- This is the lid of a toy quadcopter's slide-off battery pack. It keeps children from the cell, and a thumb on it draws the pack rearward with up to 20 N.
- Datum, in mm: aircraft's centre line; y = 0 midway between the rotors, +y forward; z from the ground.
- Tray below: rim at z = 11, 31.6 wide, y −34.8 to 20.5, plus a rear nose 15.6 wide to y = −37.8. Its locating ribs have outer faces at x = ±14.78 and stand 1.3 above the rim.
- Tray ledges at y = −8.7, 6.1 long: outer edge x = ±14.7, underside z = 10.1.
- Three 1.4 x 4 screws from below, heads seated at z = 10.1: (0, 21), (±12.7, −31.7).
- Cell: pressed up by foam, top at z = 16.4; it warms in use.
- Connector body: top z = 10.8, y −32 to −24.8. It must not lift, and its two leads must stay apart.
- Propellers pass above z = 22, and the pack lifts 4 under them to come off: stay below 18.
- 100,000 a year.

The lid has to be stiff enough to hold the cell down and take a thumb's pull, so it is moulded in smoked clear ABS with a 0.9 mm wall. The roof's inside lies at z = 16.4, right on the cell, and its outside at 17.3, so that the lifted pack passes under the propellers.

Two side hooks catch about 0.4 mm under the tray's ledges and hold the lid while the screws go in. The mould has no slides, so a window in the roof above each hook lets a blade form its catch. The three screws enter 3.8 mm bosses and make opening a job for a tool.

Inside, a T-shaped rib stands behind the cell. Its stem ends 0.2 mm above the connector, which therefore can't lift, and parts the two leads.

Six grooves of 11 x 1.6 mm, there for looks, are 0.3 mm deep and leave 0.6 mm of roof under them. Slots right through the roof would let no air out, since the cell lies against them; warm air leaves beside the cell, through the two windows above the hooks. Such slots would also bare the cell's soft pouch to a child's pin or wire, and a pierced cell can catch fire. The two windows would bare the cell's side in the same way, so a guard 0.8 mm thick hangs from the roof along the inner edge of each, down to z = 12. It also turns outward round the window's two ends, because a wire could slant past the end of a straight rib. It stops a straight pin short of the cell, and warm air still passes under it, 1 mm above the tray's rim. The guard's ends stop about 0.7 mm short of the side wall, which must spring outward as its hook snaps in. A raised pad, 16 mm wide, near the front shows the thumb its place. At 0.25 mm it is too low to take 20 N: the thumb pulls on the lid's front wall, just ahead of it.

The part in CadQuery (millimetres):

```python
"""Battery cover."""

import math
import cadquery as cq

DRAFT, SHUT_OFF = 1, 3  # degrees: on walls, and where one half of a mould shuts on the other
SIDES = (1, -1)
DECK = 8.4  # top of the deck that carries the battery pack
PILOT, PILOT_DEPTH, CLEAR_HOLE = 1.1, 4.6, 1.6  # the depth counts from under the head
COVER_WALL = 0.9
COVER_W, COVER_FRONT, COVER_REAR, COVER_CORNER = 31.6, 20.5, -34.8, 5
COVER_RIM, COVER_TOP, COVER_SHOULDER = 11, 17.3, 3.6
COVER_SLOPE, COVER_REAR_TOP = -23, 14.5  # the roof falls from this y to this height at the rear
NOSE_W, NOSE_REAR, NOSE_CORNER, NOSE_TOP = 15.6, -37.8, 3.6, 13.4
GROOVE_PITCH, GROOVE_ROWS, GROOVE_L, GROOVE_W, GROOVE_DEPTH = 8.1, (7.5, -10), 11, 1.6, 0.3  # blind, so that no pin reaches the cell
REED_X, REED_FROM, REED_TO, REED_W, RELIEF = (2.7, 5.4, 10.8), 13.5, -22.5, 0.9, 0.25
THUMB_W, THUMB_Y = 16, 15
PACK_SCREWS = [(0, 21), (12.7, -31.7), (-12.7, -31.7)]
PACK_SEAT = COVER_RIM - COVER_WALL
COVER_BOSS_D = 3.8
COVER_BOSS_TOP = 15.7
COVER_BOSS_FLARE = 2.8
TEE_Y, TEE_W, TEE_KNOB, TEE_FOOT = -26, 11, 1.5, 12.8
HOOK_Y, HOOK_W, HOOK_PAD = -8.7, 6, 0.25
HOOK_BARB, HOOK_PLAY = 0.6, 0.1
HOOK_CATCH = PACK_SEAT - HOOK_PLAY
GUARD_T, GUARD_FOOT = 0.8, 12  # between each hook's window and the cell
JACK_FACE = -24.8
JACK_NOSE = 4.7


def both(points):
    """The points of the right half, and their mirror images."""
    return [(s * p[0], *p[1:]) for s in SIDES for p in points]


def stud(at, d, z0, z1, draft=DRAFT):
    """A drafted round, d across at z0 and narrowing toward z1."""
    far = d / 2 - abs(z1 - z0) * math.tan(math.radians(draft))
    cone = cq.Solid.makeCone(d / 2, far, abs(z1 - z0), cq.Vector(at[0], at[1], z0), cq.Vector(0, 0, z1 - z0))
    return cq.Workplane(obj=cone)


def block(at, width, length, z0, z1, corner=0, turn=0, draft=DRAFT, shift=0):
    """A drafted block, width by length at z0 and narrowing toward z1, where it is shifted along x."""
    lean, ends = abs(z1 - z0) * math.tan(math.radians(draft)), []
    for x, z, less in ((at[0], z0, 0), (at[0] + shift, z1, lean)):
        end = cq.Sketch().rect(width - 2 * less, length - 2 * less)
        if corner:
            end = end.vertices().fillet(corner - less)
        ends.append(end.moved(cq.Location((x, at[1], z), (0, 0, turn))))
    return cq.Workplane("XY").placeSketch(*ends).loft(ruled=True)


def body_plan(less, z):
    """The pack's outline at height z, without its nose, drawn in by less."""
    plan = (
        cq.Sketch()
        .rect(COVER_W - 2 * less, COVER_FRONT - COVER_REAR - 2 * less)
        .vertices("<Y")
        .fillet(COVER_CORNER - less)
    )
    return cq.Workplane("XY", origin=(0, (COVER_FRONT + COVER_REAR) / 2, z)).placeSketch(plan)


def nose(less, z):
    """The pack's rear nose, drawn in by less, from the rim to height z."""
    return block((0, NOSE_REAR + less + 5), NOSE_W - 2 * less, 10, COVER_RIM, z, corner=NOSE_CORNER - less, draft=SHUT_OFF)


def hood(less=0):
    """The cover's outside; drawn in by a wall, its inside."""
    top, rear = COVER_TOP - less, COVER_REAR - 1
    rear_top = COVER_REAR_TOP - less * 1.1
    profile = (
        cq.Workplane("YZ")
        .moveTo(rear, rear_top)
        .lineTo(rear, 0)
        .lineTo(COVER_FRONT + 1, 0)
        .lineTo(COVER_FRONT + 1, top)
        .lineTo(COVER_SLOPE, top)
        .tangentArcPoint((rear, rear_top), relative=False)
        .close()
        .extrude(COVER_W, both=True)
    )
    main = body_plan(less, COVER_RIM).extrude(COVER_TOP, taper=DRAFT).intersect(profile)
    main = (
        main.faces()
        .filter(lambda f: f.normalAt().z > 0.5)
        .edges()
        .filter(lambda e: e.Center().y < COVER_FRONT - 2 and abs(e.Center().y - COVER_SLOPE) > 0.01)
        .fillet(COVER_SHOULDER - less)
    )
    main = main.faces(">Y").edges().filter(lambda e: e.Center().z > COVER_RIM + 0.1).fillet(1.1 - less)
    return nose(less, NOSE_TOP - less).faces(">Z").edges().fillet(1.5 - less).union(main)


def hook(side):
    """A barb under the cover's rim: it slides down its 30 degree lead-in and catches under a ledge of the tray.."""
    inside, catch = COVER_W / 2 - COVER_WALL, HOOK_CATCH
    barb = (
        cq.Workplane("XZ", origin=(0, HOOK_Y, 0))
        .polyline([
            (inside + 0.15, DECK),
            (COVER_W / 2 + HOOK_PAD - 0.05, DECK),
            (COVER_W / 2 + HOOK_PAD, COVER_RIM),
            (inside + 0.1, COVER_RIM),
            (inside + 0.1, catch),
            (inside - HOOK_BARB, catch),
            (inside - HOOK_BARB, catch - 0.25),
        ])
        .close()
        .extrude(HOOK_W / 2 - 0.2, both=True)
    )
    return barb if side > 0 else barb.mirror("YZ")


def hook_window(side):
    """The way of the mould's blade through the roof, down to a hook's catch."""
    return block((side * (COVER_W / 2 - COVER_WALL - 0.85), HOOK_Y), 2, HOOK_W + 1, COVER_TOP, HOOK_CATCH, draft=SHUT_OFF, shift=0.35 * side)


def cover_skin():
    """The cover's outside, with the grooves and the windows over its hooks."""
    front = PACK_SCREWS[0]
    boss = stud(front, COVER_BOSS_D, COVER_RIM, COVER_BOSS_TOP).faces(">Z").edges().fillet(0.8)
    skin = hood().union(boss)
    skin = skin.union(block((0, COVER_FRONT - 0.1), COVER_BOSS_FLARE * math.sqrt(2), COVER_BOSS_FLARE * math.sqrt(2), COVER_RIM, COVER_BOSS_TOP - 0.9, corner=1.2, turn=45))  # it flares into the wall
    for s in SIDES:
        skin = skin.union(block((s * (COVER_W / 2 + HOOK_PAD - 1), HOOK_Y), 2, HOOK_W + 2.4, COVER_RIM, COVER_TOP - 2.4))
        skin = skin.union(hook(s))
        for x in REED_X:
            skin = skin.union(block((s * x, (REED_FROM + REED_TO) / 2), REED_W, REED_FROM - REED_TO, COVER_TOP - 0.1, COVER_TOP + RELIEF, draft=30))
    skin = skin.union(block((0, (THUMB_Y + COVER_FRONT - 1.4) / 2), THUMB_W, COVER_FRONT - 1.4 - THUMB_Y, COVER_TOP - 0.1, COVER_TOP + RELIEF, corner=1.9, draft=30))
    for k in (-1, 0, 1):
        for y in GROOVE_ROWS:
            skin = skin.cut(block((k * GROOVE_PITCH, y), GROOVE_W, GROOVE_L, COVER_TOP + 0.1, COVER_TOP - GROOVE_DEPTH, corner=0.75))
    for s in SIDES:
        skin = skin.cut(hook_window(s))
    return skin


def cover_room():
    """All that the core forms in the cover."""
    rib, grip = COVER_WALL + 0.1, JACK_FACE - JACK_NOSE
    room = hood(COVER_WALL)
    # The T-rib stands behind the cell; its stem holds the connector down and parts the two leads
    room = room.cut(block((0, TEE_Y), TEE_W - TEE_KNOB, rib, COVER_TOP, TEE_FOOT, draft=0.7))
    for at in both([((TEE_W - TEE_KNOB) / 2, TEE_Y)]):
        room = room.cut(stud(at, TEE_KNOB, COVER_TOP, TEE_FOOT))
    for y, foot in ((TEE_Y, TEE_FOOT), (grip + 0.5, COVER_RIM)):
        room = room.cut(block((0, (y + NOSE_REAR) / 2), rib + 0.05, y - NOSE_REAR, COVER_TOP, foot, draft=0.7))
    for at in PACK_SCREWS:
        room = room.cut(stud(at, COVER_BOSS_D + 0.1, COVER_TOP, COVER_RIM))
    # A guard round the inner edge and the ends of each hook's window keeps pins from the cell; the window's blade cuts it hollow
    for s in SIDES:
        room = room.cut(block((s * (COVER_W / 2 - COVER_WALL - 0.85 - GUARD_T), HOOK_Y), 2, HOOK_W + 1 + 2 * GUARD_T, COVER_TOP, GUARD_FOOT, draft=SHUT_OFF, shift=0.2 * s))
    for at in PACK_SCREWS:
        room = room.union(stud(at, PILOT, COVER_RIM - 0.1, PACK_SEAT + PILOT_DEPTH, 0.5))
        room = room.union(stud(at, CLEAR_HOLE, COVER_RIM - 0.1, COVER_RIM + 0.5, 30))
    return room


result = cover_skin().cut(cover_room())
```
